- Bottom of a round, insulated cold box for reagent vials; everything but the turning carousel stands on it.
- Datum: the carousel's axis, angles anticlockwise from x.
- Three pillars with M5 threads at radius 160, at 30°, 150° and 270°. The box must come off them whole, by screws reached from outside it.
- Outer shell: inside diameter 294, lowered over this part; M3 screws through it at 90°, 210° and 330°. Its lower edge has a notch at each pillar, 22 wide and up to 5.5 above this part's underside.
- A 20 mm turning sleeve passes the centre; a fixed collar, 25 outside and 22 inside, stands round it and is bonded to this part.
- A cold block 40 mm square passes at (0, −82) and must not touch.
- Tubes of 4 mm pass at (80, 0) and (−48, −82); a lead in a grommet for a 4 mm hole passes at (0, −143).
- Load: about 4 kg, and 100 N from a hand on top. Condensate is possible.
- 150 a year.

A flat plate does all of this, so I cut it by laser from 5 mm aluminium 6061 and have it anodised against condensate. The disc is 293.6 mm across and fits in the shell with 0.2 mm all round.

Three ears, 20 mm wide, reach out past the shell to the pillars. Their countersunk M5 screws stay in reach with the box closed, so three screws free it from the pillars. With the hand right over one ear, that ear takes about 110 N. At its root, 13 mm from the screw, that gives 110 × 13 / (20 × 5² / 6) = 17 MPa.

The shell's M3 screws go into threads in the rim, 9 mm deep, at mid-thickness. The plate can't be much thinner, as only 1 mm is left on either side of them.

The window for the cold block is 42 mm square. That leaves 1 mm of air on each side, so no heat crosses from metal to metal. The 22 mm centre hole matches the collar's bore. The lead's hole falls at the root of the front ear, where there is metal beyond it.

The part in build123d (millimetres):

```python
"""Cooler base."""

import math
from build123d import *

UP = (0, 0, 1)
RIGHT = (1, 0, 0)
REAR = (0, 1, 0)
PITCH = {2: 0.4, 2.5: 0.45, 3: 0.5, 4: 0.7, 5: 0.8, 6: 1, 8: 1.25, 10: 1.5}  # ISO 261 coarse threads
CLEAR = {2: 2.4, 2.5: 2.9, 3: 3.4, 4: 4.5, 5: 5.5, 6: 6.6, 8: 9, 10: 11}  # ISO 273 medium clearance holes
DRILL_POINT = 0.3  # height of a 118 degree point, in diameters


def facing(point, way):
    """The place at point whose z axis looks along way."""
    return Location(Plane(point, z_dir=way))


def lathe(profile):
    """A solid of revolution about z through the points (r, z)."""
    return Solid.revolve(Face(Wire.make_polygon([(r, 0, z) for r, z in profile])), 360, Axis.Z)


def bore(points, way, d, depth, pitch=0, blind=False, sink=0, reamed=False):
    """Holes at points on a face that looks along way; with a pitch they are tapped. A blind thread has its tap drill's hole and point under it."""
    profile = [(0, 0), *([(sink / 2, 0), (d / 2, (d - sink) / 2)] if sink else [(d / 2, 0)]), (d / 2, -depth)]
    if blind and pitch:
        d, depth = d - pitch, depth + 3 * pitch
        profile += [(d / 2, profile[-1][1]), (d / 2, -depth)]
    tool = lathe([*profile, (0, -depth - blind * DRILL_POINT * d)])
    add([tool.moved(facing(p, way)) for p in points], mode=Mode.SUBTRACT)


def drill(d, points, way, depth, blind=False):
    bore(points, way, d, depth, blind=blind)


def clear(m, points, way, depth, sunk=False):
    """Clearance holes for screws of size m; sunk ones take an ISO 10642 head."""
    bore(points, way, CLEAR[m], depth, sink=round(2.24 * m, 2) * sunk)


def tap(m, points, way, depth, blind=False, pitch=None):
    bore(points, way, m, depth, pitch or PITCH[m], blind)


def on_z(z, points):
    return [(x, y, z) for x, y in points]


def both(a, about=0):
    return (about - a, about + a)


def row(first, pitch, count):
    return [first + k * pitch for k in range(count)]


def ring(radius, count, start=0):
    return [(radius * math.cos(a), radius * math.sin(a)) for a in (math.radians(start + 360 * k / count) for k in range(count))]


def outline(*corners):
    """A flat face through the corners (u, v) or (u, v, radius)."""
    face = Face(Wire.make_polygon([(*c[:2], 0) for c in corners]))
    face = face if face.normal_at().Z > 0 else -face
    for c in corners:
        if len(c) > 2 and c[2]:
            face = face.fillet_2d(c[2], [min(face.vertices(), key=lambda v: math.dist((v.X, v.Y), c[:2]))])
    return face if face.normal_at().Z > 0 else -face


def oblong(u0, u1, v0, v1, r=0):
    return outline((u0, v0, r), (u1, v0, r), (u1, v1, r), (u0, v1, r))


def disc(d, u=0, v=0):
    return Face(Wire.make_circle(d / 2, Plane((u, v, 0))))


def slot(u0, u1, v, width):
    return Face(Wire([Edge.make_line((u0, v - width / 2), (u1, v - width / 2)), Edge.make_three_point_arc((u1, v - width / 2), (u1 + width / 2, v), (u1, v + width / 2)),
                      Edge.make_line((u1, v + width / 2), (u0, v + width / 2)), Edge.make_three_point_arc((u0, v + width / 2), (u0 - width / 2, v), (u0, v - width / 2))]))


def prism(faces, axis, start, end, mode=Mode.ADD):
    """Extrudes flat faces along an axis: they lie in x, y for "Z", in x, z for "Y" and in y, z for "X"."""
    plane, way = {"X": (Plane.YZ, RIGHT), "Y": (Plane.XZ, REAR), "Z": (Plane.XY, UP)}[axis]
    faces = faces if isinstance(faces, list) else [faces]
    add([Solid.extrude(Pos(Vector(way) * start) * (plane * f), Vector(way) * (end - start)) for f in faces], mode=mode)


COOLER_D = 300
COOLER_BASE_T = 5
COOLER_FEET_R, COOLER_EARS, EAR_W = 160, row(30, 120, 3), 20
COOLER_FEET = ring(COOLER_FEET_R, 3, COOLER_EARS[0])
PELTIER = (0, -82)
DRAIN_TUBE = (4, 0.5, 40)
DRAIN = (80, 0)
STANDPIPE = (-48, -82)
COLD_BLOCK = 40


def cold_window():
    return oblong(*both(COLD_BLOCK / 2 + 1, PELTIER[0]), *both(COLD_BLOCK / 2 + 1, PELTIER[1]), 2)


SHELL_T = 3
LID_LEAD = (0, -143)


def shell_screws(radius):
    """Places and ways of the three screws round the base's rim."""
    return [((radius * x, radius * y, COOLER_BASE_T / 2), (x, y, 0)) for x, y in ring(1, 3, COOLER_EARS[0] + 60)]


r = COOLER_D / 2 - SHELL_T - 0.2
with BuildPart() as base:
    prism([disc(2 * r) - disc(22) - cold_window(), *(slot(r - 20, COOLER_FEET_R, 0, EAR_W).rotate(Axis.Z, a) for a in COOLER_EARS)], "Z", 0, COOLER_BASE_T)
    clear(5, on_z(COOLER_BASE_T, COOLER_FEET), UP, COOLER_BASE_T, sunk=True)
    for point, way in shell_screws(r):
        tap(3, [point], way, 9, blind=True)
    drill(DRAIN_TUBE[0] + 0.2, on_z(COOLER_BASE_T, [DRAIN, STANDPIPE]), UP, COOLER_BASE_T)
    drill(4, on_z(COOLER_BASE_T, [LID_LEAD]), UP, COOLER_BASE_T)  # it grips the grommet

result = base.part
```
